A robot's wrist has a bay with a motor in it, open at one side. The part covers that side, moves with the wrist, and comes off for access to the motor's plugs.

From the wrist axis, x rearward, z up:
- Seat: a cast pad, x = −116 to −84, z = −56 to 48, with M6 threads at (−103, ±35).
- The motor, 100 mm square, lies along x and ends at x = 86. Its cables bend out to x = 112 and to within 7 mm of the seat plane.
- A thin wall, welded to this part's edge, will rest on a post 121.5 mm below the axis.
- A hose bracket fills the corner ahead of x = −76 and below z = −56.
- When the wrist bends, that wall passes a neighbour 145 mm from the axis.
- Air must enter, fingers not: round holes up to 8 mm.
- 50 N push. 400 a year.

The wrist turns, so the outline is drawn to swing: the rear is nearly a half circle of 119 mm radius. No point of the edge lies more than 129 mm from the axis, which leaves 16 mm to the neighbour. The plate is 246 mm high, so that the wall at its edge meets the post.

In front it is cut off at x = −72, clear of the hose bracket. Only a tab 96 mm wide goes on to the pad, with two 6.6 mm holes.

With 50 N at the rear edge, 207 mm from the pad, the tab sees 50 × 207 / (96 × 3.04² / 6) = 70 MPa in 3.04 mm DC01. Half the thickness would give 280 MPa and a bent tab.

Fifty-four holes of 8 mm, six columns by nine rows at 17.5 mm pitch, let air in over the motor. Outline and holes are laser-cut together. The plate is tumbled, and powder coated after welding.

The model, in build123d:

```python
"""Wrist guard face."""

import math
from build123d import *

THICK = 3.04
CLEAR = {3: 3.4, 4: 4.5, 5: 5.5, 6: 6.6, 8: 9, 10: 11, 12: 13.5, 16: 17.5, 20: 22}
NEAR = (0, -1, 0)


def spot(x, y, z, way):
    """A place whose z points the given way: out of the face that a hole enters or a screw bears on."""
    return Plane((x, y, z), x_dir=(0, 1, 0) if way[0] else (1, 0, 0), z_dir=way).location


def lifted(spots, z):
    return [s * Pos(0, 0, z) for s in spots]


def both(size):
    return -size, size


def across(y):
    """The plane through y that the side views are drawn in: sketch x is x, sketch y is z, its normal points to the near side."""
    return Plane((0, y, 0), x_dir=(1, 0, 0), z_dir=NEAR)


def turn_at(a, b, c):
    """The directions into and out of corner b, and the angle by which the line turns left there."""
    u, v = (Vector(*b[:2]) - Vector(*a[:2])).normalized(), (Vector(*c[:2]) - Vector(*b[:2])).normalized()
    return u, v, math.atan2(u.cross(v).Z, u.dot(v))


def outline(*corners):
    """A flat face through corners (x, y) or (x, y, radius)."""
    runs = []
    for a, b, c in zip([corners[-1], *corners], corners, [*corners[1:], corners[0]]):
        point, r = Vector(*b[:2]), b[2] if len(b) > 2 else 0
        u, v, turn = turn_at(a, b, c)
        leg = r * math.tan(abs(turn) / 2)
        runs.append((point - u * leg, point + (v - u).normalized() * (r / math.cos(turn / 2) - r), point + v * leg) if r else (point,))
    edges = []
    for run, following in zip(runs, runs[1:] + runs[:1]):
        edges += [Edge.make_three_point_arc(*run)] * 1 if len(run) > 1 else []
        edges += [Edge.make_line(run[-1], following[0])] if (following[0] - run[-1]).length > 1e-6 else []
    face = Face(Wire(edges))
    return face if face.normal_at().Z > 0 else -face


def turned(*profile):
    """A solid about z through (diameter, z)."""
    return Solid.revolve(Face(Wire.make_polygon([(d / 2, 0, z) for d, z in profile])), 360, Axis.Z)


def rod(d, z0, z1):
    return turned((0, z0), (d, z0), (d, z1), (0, z1))


def sheet(plane, face, thickness):
    extrude(plane * face, thickness, dir=plane.z_dir)


def pierced(spots, d, depth=15):
    """Holes that the laser cuts, or that a bought part comes with."""
    add([s * rod(d, -depth, 1) for s in spots], mode=Mode.SUBTRACT)


def vented(face, middle, columns, rows, pitch, d):
    holes = [Pos(middle[0] + (i - (columns - 1) / 2) * pitch, middle[1] + (k - (rows - 1) / 2) * pitch, 0) * Wire.make_circle(d / 2) for i in range(columns) for k in range(rows)]
    return Face(face.outer_wire(), holes)


WRIST_GUARD_Y = -105
WRIST_GUARD = [(-72, -107), (-36, -123, 50), (123, -123, 119), (123, 123, 119), (-32, 123, 60), (-72, 98)]
WRIST_TAB = (-114, 48)
WRIST_GUARD_SCREWS = [spot(-103, WRIST_GUARD_Y + THICK, z, NEAR) for z in both(35)]
WRIST_VENTS = ((6, 0), 6, 9, 17.5, 8)


def guard_face(y, corners, vents, screws):
    with BuildPart() as face:
        sheet(across(y + THICK), vented(outline(*corners), *vents), THICK)
        pierced(lifted(screws, THICK), CLEAR[6])
    return face.part


(end, half), root = WRIST_TAB, WRIST_GUARD[0][0]

result = guard_face(WRIST_GUARD_Y, WRIST_GUARD + [(root, half, 3), (end, half, 6), (end, -half, 6), (root, -half, 3)], WRIST_VENTS, WRIST_GUARD_SCREWS)
```
